This needle sets how fast a gripper closes, by throttling the air that leaves a 201 mm² piston. Users should get about 60 mm/s near one turn, and have nearly three turns in all.

Distances are from the gripper's side face, inward positive. The seat is the mouth of a 1.5 mm hole at 7.0. The needle runs in a housing with an M3 thread from -2.9 to 1.9 and a gland of 3.5 mm from 1.9 to 5.5; it is fitted from the inner end and must not come out past the thread. A 2 × 0.8 O-ring seals it there.

An M3 nut, 2.4 high, locks it against the housing's outer face at -2.9. The needle has to be held still from outside while the nut is tightened, and may stand out 11 mm at most. Air is at 0.7 MPa proof. 3,000 a year.

Fine setting comes from a slow taper. At 2° a side, one turn of the M3 thread opens π × 1.5 × 0.5 × tan 2° = 0.08 mm²; at 10° it would be five times as much. Air leaving at some 150 m/s through that gap lets the piston move at about 60 mm/s, which a test must confirm.

The cone grows from 1.4 to 1.55 mm over 2.2 mm. It seats after 1.43 mm, or 2.9 turns, and has some length to spare for a hole drilled large.

A 3.45 mm collar, wider than the M3 thread, keeps the needle in. Its groove, 2.15 at the root, holds the O-ring, whose drag also steadies the needle while it is being set.

Fully open, the stem stands 9.5 mm out. A socket for a 1.5 mm key holds it against the nut. That socket leaves a thin wall inside the thread, so the needle is turned from tempered 42CrMo4, broached and nickel plated.

The part in build123d (millimetres):

```python
"""Needle, with its outer end at z = 0 and its tip toward -Z. Fully open, z = 0 lies 9.5 mm out from the gripper's side face."""

import math
from build123d import *

M3 = (3, 0.5, 2.5)
M3_CHAMFER = 0.35
DRILL_POINT = 118
BREAK = 0.2  # broken edges
SLIDING = 0.05  # play of a turned piece in its bore
WASHER_FITTED = 0.6
HOUSING_SHANK = 6.1
GLAND_D, GLAND_DEPTH = 3.5, 3.6
NEEDLE_OUT = 9.5  # from the body's side, fully open
NEEDLE_L, NEEDLE_THREAD_L, NEEDLE_RELIEF_D = 16.7, 10.4, 2.3
COLLAR_D, COLLAR_L, COLLAR_ROOT_D, COLLAR_GROOVE_W = GLAND_D - SLIDING, 2.1, 2.15, 1.1
COLLAR_AT = NEEDLE_OUT - WASHER_FITTED + HOUSING_SHANK - GLAND_DEPTH
NEEDLE_SHANK_D, NEEDLE_TIP_D, NEEDLE_TAPER, NEEDLE_CONE_L = 2, 1.4, 2, 2.2
KEY_AF, KEY_DEPTH, KEY_DRILLED = 1.5, 1.6, 2.2  # socket for a 1.5 mm hexagon key


def tan(degrees):
    return math.tan(math.radians(degrees))


def point_length(d):
    """Length of a twist drill's point."""
    return d / 2 / tan(DRILL_POINT / 2)


NEEDLE_CONE_D = NEEDLE_TIP_D + 2 * NEEDLE_CONE_L * tan(NEEDLE_TAPER)


def half_section(*corners):
    """A sketch of (diameter, z) corners, to be revolved about Z."""
    with BuildSketch(Plane.XZ) as section:
        Polygon(*[(d / 2, z) for d, z in corners], align=None)
    return section.sketch


def groove(root_d, outer_d, at, width):
    """The section of a square groove."""
    return half_section((root_d, at), (outer_d, at), (outer_d, at + width), (root_d, at + width))


def drilled_hole(d, depth):
    """What a twist drill takes out, down from z = 0."""
    section = half_section((0, 0), (d, 0), (d, -depth), (0, -depth - point_length(d)))
    with BuildPart() as hole:
        revolve(section, Axis.Z)
    return hole.part


collar_end, cone_at = COLLAR_AT + COLLAR_L, NEEDLE_L - BREAK - NEEDLE_CONE_L
section = half_section(
    (0, 0), (M3[0] - 2 * M3_CHAMFER, 0), (M3[0], -M3_CHAMFER), (M3[0], -NEEDLE_THREAD_L),
    (NEEDLE_RELIEF_D, -NEEDLE_THREAD_L), (NEEDLE_RELIEF_D, -COLLAR_AT), (COLLAR_D, -COLLAR_AT), (COLLAR_D, -collar_end),
    (NEEDLE_SHANK_D, -collar_end), (NEEDLE_SHANK_D, -cone_at), (NEEDLE_CONE_D, -cone_at),
    (NEEDLE_TIP_D, BREAK - NEEDLE_L), (NEEDLE_TIP_D - 2 * BREAK, -NEEDLE_L), (0, -NEEDLE_L))
seal_groove = groove(COLLAR_ROOT_D, GLAND_D, -COLLAR_AT - (COLLAR_L + COLLAR_GROOVE_W) / 2, COLLAR_GROOVE_W)
pilot = drilled_hole(KEY_AF, KEY_DRILLED)
with BuildPart() as needle:
    revolve(section, Axis.Z)
    revolve(seal_groove, Axis.Z, mode=Mode.SUBTRACT)
    add(pilot, mode=Mode.SUBTRACT)
    with BuildSketch():
        RegularPolygon(KEY_AF / 2, 6, major_radius=False)
    extrude(amount=-KEY_DEPTH, mode=Mode.SUBTRACT)

result = needle.part
```
